Design a screw-in mist nozzle for a firefighting robot; 360 are used a year. It points upward from a threaded boss.

- Boss: G1/4 female thread, 16 mm deep, with a flat top. A fibre washer 27 mm across and 1.5 mm thick seals there.
- Flow: about 4 L/min of water at 8 bar, as a spinning cone of mist. Proof pressure is 12 bar.
- A grooved swirl core, 8.04 mm across and 6 mm long, is pressed in from below and needs a firm stop, with a free chamber above.
- A strainer thimble 8.1 mm across is pushed in behind it and must come out with the nozzle.
- The robot's cover lifts off over the fitted nozzle through a 30 mm hole.
- Tightening torque is 15 N m, with an ordinary spanner.
- Dirty water; knocks from above.

Small bores and a pipe thread on one axis make this a turned part. Brass C360 cuts cleanly and resists water.

An 8 mm bore grips both core and strainer. It ends in a step to 7 mm, which stops the core and forms the swirl chamber. The chamber's drilled cone leads into a 2.4 mm orifice about 1.3 mm long, and a 90 degree countersink lets the spray open. Ideal flow at 8 bar is 10.9 L/min, so 4 L/min assumes a coefficient of 0.37, to be tested.

The 27 mm flange covers the washer and passes the 30 mm hole. Flats of 19 mm take the spanner. The 13 mm shank stays clear of the boss thread's end.

At the 11.2 mm thread relief, 15 N m makes about 5.7 kN of tension on 48 mm², or 118 MPa. The top edge is rounded to 3 mm.

CAD program (CadQuery, mm):

```python
"""Nozzle. Pressure-swirl mist nozzle, about 4 litres a minute at 8 bar."""

import math
import cadquery as cq

G_QUARTER = (13.16, 1.337)
NOZZLE_D, NOZZLE_H, NOZZLE_R, NOZZLE_FLANGE, NOZZLE_FLATS = 21, 17, 3, (27, 3), 19
ORIFICE_D = 2.4
ORIFICE_CONE = 5
NOZZLE_SHANK, NOZZLE_RELIEF, CHAMBER_D, SEAT_Z = 13, (11.2, 2.65), 7, 11
INSERT_D = 8


def barrel(d, z0, z1):
    """A cylinder on the z axis, from z0 to z1."""
    return cq.Workplane("XY").workplane(offset=z0).circle(d / 2).extrude(z1 - z0)


def drill(d, z, depth):
    """A blind hole along +z from z that ends in the point of a 118 degree drill."""
    tip = d / 2 / math.tan(math.radians(59))
    return (
        cq.Workplane("XZ")
        .polyline([(0, z), (d / 2, z), (d / 2, z + depth), (0, z + depth + tip)])
        .close()
        .revolve(360, (0, 0, 0), (0, 1, 0))
    )


(flange_d, flange_t), (relief, relief_l) = NOZZLE_FLANGE, NOZZLE_RELIEF

flange = barrel(flange_d, 0, flange_t).faces(">Z").edges().chamfer(0.9)
body = barrel(NOZZLE_D, flange_t, NOZZLE_H).faces(">Z").edges().fillet(NOZZLE_R)
shank = barrel(G_QUARTER[0], -NOZZLE_SHANK, -relief_l).faces("<Z").edges().chamfer(0.9)  # G1/4

flats = (
    cq.Workplane("XY")
    .workplane(offset=flange_t)
    .pushPoints([(0, s * (NOZZLE_FLATS + NOZZLE_D) / 2) for s in (-1, 1)])
    .rect(NOZZLE_D, NOZZLE_D)
    .extrude(NOZZLE_H)
)

nozzle = (
    flange.union(body)
    .union(barrel(relief, -relief_l, 0))
    .union(shank)
    .cut(barrel(INSERT_D, -NOZZLE_SHANK, SEAT_Z))
    .faces("<Z")
    .edges(cq.selectors.RadiusNthSelector(0))
    .chamfer(0.3)
    .cut(drill(CHAMBER_D, SEAT_Z, 2))
    .faces(">Z")
    .workplane(origin=(0, 0, NOZZLE_H))
    .cskHole(ORIFICE_D, ORIFICE_CONE, 90, depth=NOZZLE_H - SEAT_Z)
    .cut(flats)  # spanner flats
)

result = nozzle
```
